A centrifugal pump needs a renewable ring between its iron casing and the bronze impeller's skirt, to limit water leaking back to the inlet. The casing offers a bore of 98 mm, 17 mm deep to a shoulder; the skirt is 90 mm across, runs at 1,750 rpm and ends 2 mm short of that shoulder. Fits, run-out and shaft bending can move the skirt 0.26 mm off centre, and it must not rub. The water is at up to 105 °C and 12 bar, and 2,000 rings are needed a year.

The ring has to stay put in iron, survive a light touch from the skirt and not rust. Tin bronze CuSn12 does this, and a plain ring turns quickly from tube with seat and bore in one chucking, so the two run true.

The outside is 98.08 mm, a press of 0.08 mm. Even if the ring took all of it, the stress would be 0.08/98 × 110 GPa = 90 MPa. Pressing closes the bore by about 0.06 mm, so I turn it to 90.6 mm. That leaves about 0.27 mm a side, just over the 0.26 mm the skirt can wander; any tighter could rub, and any wider leaks more. At 105 °C the skirt outgrows the iron round the ring by about 0.03 mm a side, so hot running at the worst fit is to be tested.

The length of 17 mm fills the seat, and the wall comes out at 3.7 mm. All four edges have a 0.6 mm chamfer, which leads the ring into its seat whichever way round it is fitted.

The part in FreeCAD (millimetres):

```python
"""Wear ring."""

import FreeCAD as App
import Part
from FreeCAD import Vector

BREAK = 0.6  # chamfer of machined edges
PRESS = 0.04  # interference of press fits
SKIRT_D = 90
SKIRT_PLAY = 0.6
RING_L = 17
RING_D = 98


def ring(bore, outside, length, start=0):
    """The half section of a plain ring."""
    corners = [
        Vector(start, bore / 2, 0),
        Vector(start + length, bore / 2, 0),
        Vector(start + length, outside / 2, 0),
        Vector(start, outside / 2, 0),
    ]
    return Part.Face(Part.makePolygon(corners + corners[:1]))


section = ring(SKIRT_D + SKIRT_PLAY, RING_D + 2 * PRESS, RING_L)
wear = section.revolve(Vector(0, 0, 0), Vector(1, 0, 0), 360)
wear = wear.makeChamfer(BREAK, [e for e in wear.Edges if isinstance(e.Curve, Part.Circle)])

result = wear
Part.show(result)
```
